Design the link between a robot's elbow casting and its first wrist joint. All positions run along its axis from the elbow's end face.

- Elbow, at 0: socket 71 mm across and 22 mm deep, outside 80 mm, for a bonded joint. Four radial 3.2 mm holes, 90° apart, lie 2.5 mm inside the socket, for 3 mm pins. Seen along the axis, the wrist's key slot stands midway between two of them.
- Wrist, face at 227 mm: mouth bored 75 mm for 6 mm, then tapering to 74 mm, 12 mm deep in all; outside 84 mm. Eight countersunk M3 screws enter radially 4 mm inside it, the first at 22.5° from a 3.2 mm key slot that is 5 mm deep.
- The wrist end must be sealed to IP54 in the 74 mm bore.
- A wire bundle runs through the middle.
- Bending up to 204 N m, twist 65 N m.
- Low mass matters, as the shoulder carries it.
- 2,000 a year.

Low mass, a clear middle and two different ends call for a tube. I cast it in A356 round a sand core and machine just the spigots; a turned billet would become mostly chips.

Between its shoulders the tube narrows to 62 mm, with a 5 mm wall. Toward the ends the core widens, and 11 mm short of the wrist shoulder the wall is down to 3 mm. The waist holds about a quarter less metal than a straight 82 mm tube of the same wall. The weakest sections, the waist and the seal groove, both have a modulus near 11,600 mm³, so 204 N m gives at most 18 MPa. Strength doesn't set the wall.

The elbow spigot is 70.9 mm across and 21 mm long. That leaves 0.05 mm a side for adhesive and 1 mm at the bottom of the socket. Four holes take pressed pins.

The wrist spigot is 11 mm long and stepped. A groove 71.6 mm across in its thinner nose squeezes a 1.5 mm O-ring by 20 % in the 74 mm bore. Eight M3 threads and a key pin hole lie nearer the shoulder. They run right through the wall, outside the O-ring, so the screws must go in with sealing thread lock, and the pressed pin closes its own hole.

CAD program (OpenSCAD, mm):

```openscad
/* Forearm. Z runs from elbow to wrist, with 0 midway between the shoulders; the elbow's end face is z = -113.5. */

$fn = 144;

FOREARM = 357;
LEAD_IN = 0.5;
SPIGOT_PLAY = 0.05;
PIN_PRESS = 0.015;
SUNK = 0.2;  // countersunk heads lie this far under the face
RING_WALL = 1.5;
SPIGOT_NOSE = 3;
SEAM_GROOVE = 1.2;
SEAM_GROOVE_W = 2;
SEAM_STEP = 0.5;
KEY_PIN = 3;
KEY_PIN_AT = 3;

// The small joint, at the wrist
end_r = 42;
branch = 55;
ring = 8;
spigot_r = 37.5;
spigot_bore_r = 32.5;
seam_screws = 8;
screw = 3;
mouth = branch + ring / 2;
collar_r = end_r - RING_WALL;
spigot = ring + SPIGOT_NOSE;
seam_land = ring - 2;
seam_seal_at = ring + 0.3;
seam_seal_r = spigot_r - SEAM_STEP;
seam_groove_r = seam_seal_r - SEAM_GROOVE;

FOREARM_WAIST = [[31, 0], [32.4, 38], [36.4, 78]];
FOREARM_WALL = 5;
ELBOW_NECK = 66;
TRIM_RING = 5;
FOREARM_SOCKET = 22;
FOREARM_PINS = 4;
ELBOW_MOUTH = ELBOW_NECK + TRIM_RING;

// The root, at the elbow
FOREARM_ROOT_R = 40;
root_collar_r = FOREARM_ROOT_R - RING_WALL;
root_spigot_r = 35.5;
root_spigot_bore_r = 30.5;
root_spigot = FOREARM_SOCKET - 1;

half = (FOREARM - mouth - ELBOW_MOUTH) / 2;
SPLINE_STEPS = 8;
eps = 0.01;

function reversed(list) = [for (i = [len(list) - 1 : -1 : 0]) list[i]];

function spaced(count) = [for (k = [0 : count - 1]) (k + 0.5) * 360 / count];

// Length along the chords, up to point i
function chords(p, i) = i == 0 ? 0 : chords(p, i - 1) + norm(p[i] - p[i - 1]);

// Slope at the first of four points, of the cubic through them
function end_slope(p, t) =
    let (
        a = (p[1] - p[0]) / (t[1] - t[0]),
        b = (p[2] - p[1]) / (t[2] - t[1]),
        c = (p[3] - p[2]) / (t[3] - t[2]),
        ab = (b - a) / (t[2] - t[0]),
        bc = (c - b) / (t[3] - t[1]),
        abc = (bc - ab) / (t[3] - t[0])
    )
    a + ab * (t[0] - t[1]) + abc * (t[0] - t[1]) * (t[0] - t[2]);

// Slopes that make the curvature continuous, found by relaxation
function smooth_slopes(p, t, m, rounds = 45) =
    rounds == 0 ? m :
    smooth_slopes(p, t, [
        for (i = [0 : len(p) - 1])
            if (i == 0 || i == len(p) - 1) m[i]
            else
                let (g = t[i] - t[i - 1], h = t[i + 1] - t[i])
                (3 * (h / g * (p[i] - p[i - 1]) + g / h * (p[i + 1] - p[i]))
                    - h * m[i - 1] - g * m[i + 1]) / (2 * (g + h))
    ], rounds - 1);

// A cubic spline through four or more points
function spline(p) =
    let (
        n = len(p),
        t = [for (i = [0 : n - 1]) chords(p, i)],
        first = end_slope(p, t),
        last = end_slope(reversed(p), reversed(t)),
        m = smooth_slopes(p, t, [first, for (i = [1 : n - 2]) [0, 0], last])
    )
    [
        for (i = [0 : n - 2], k = [0 : SPLINE_STEPS - 1])
            let (u = k / SPLINE_STEPS, v = 1 - u, h = t[i + 1] - t[i])
            p[i] * (1 + 2 * u) * v * v + p[i + 1] * u * u * (3 - 2 * u)
                + m[i] * h * u * v * v - m[i + 1] * h * u * u * v,
        p[n - 1]
    ];

// Radius and depth of a spigot's corners, from its shoulder on. One that carries a seal has a stepped nose.
function spigot_side(spigot_r, spigot, seam_land = 0) =
    let (
        r = spigot_r - SPIGOT_PLAY,
        land = seam_land - 0.2,
        nose_r = seam_land > 0 ? r - SEAM_STEP : r
    )
    [
        [r, 0],
        if (seam_land > 0) each [[r, land], [nose_r, land]],
        [nose_r, spigot - LEAD_IN],
        [nose_r - LEAD_IN, spigot]
    ];

function waist_points(inset = 0) = [
    for (i = [len(FOREARM_WAIST) - 1 : -1 : 1]) [FOREARM_WAIST[i][0] - inset, -FOREARM_WAIST[i][1]],
    for (p = FOREARM_WAIST) [p[0] - inset, p[1]]
];

// Sections of (radius, z) points, to revolve about Z

module tube_outside() {
    low = [for (p = spigot_side(root_spigot_r, root_spigot)) [p[0], -half - p[1]]];
    high = [for (p = spigot_side(spigot_r, spigot, seam_land)) [p[0], half + p[1]]];
    side = spline([[FOREARM_ROOT_R, -half], each waist_points(), [end_r, half]]);
    polygon([
        [0, -half - root_spigot],
        each reversed(low),
        each side,
        each high,
        [0, half + spigot]
    ]);
}

module tube_room(past = 1) {
    land = half - 5;
    low_end = -half - root_spigot - past;
    high_end = half + spigot + past;
    polygon([
        each spline(waist_points(FOREARM_WALL)),
        [spigot_bore_r + 4.5, land - 6],
        [spigot_bore_r, land],
        [spigot_bore_r, high_end],
        [-eps, high_end],
        [-eps, low_end],
        [root_spigot_bore_r, low_end],
        [root_spigot_bore_r, -land],
        [root_spigot_bore_r + 4.5, 6 - land]
    ]);
}

module seal_groove() {
    translate([seam_groove_r, half + seam_seal_at - SEAM_GROOVE_W / 2])
        square([spigot_r - seam_groove_r, SEAM_GROOVE_W]);
}

// Holes that run inward from a cylinder of radius from_r
module radial_holes(r, depth, from_r, angles, z) {
    for (a = angles)
        rotate([0, 0, a])
            translate([from_r, 0, z])
                rotate([0, -90, 0])
                    cylinder(r = r, h = depth, $fn = 96);
}

// Threads and key pin hole of the wrist's spigot
module spigot_holes() {
    depth = collar_r - spigot_bore_r + 0.5;
    radial_holes(screw / 2, depth, collar_r - SUNK, spaced(seam_screws), half + ring / 2);
    radial_holes(KEY_PIN / 2 - PIN_PRESS, depth, collar_r - SUNK, [180], half + KEY_PIN_AT);
}

difference() {
    rotate_extrude()
        difference() {
            tube_outside();
            tube_room();
            seal_groove();
        }
    spigot_holes();
    radial_holes(KEY_PIN / 2 - PIN_PRESS, 11, root_collar_r - 0.3, spaced(FOREARM_PINS), -half - TRIM_RING / 2);
}
```
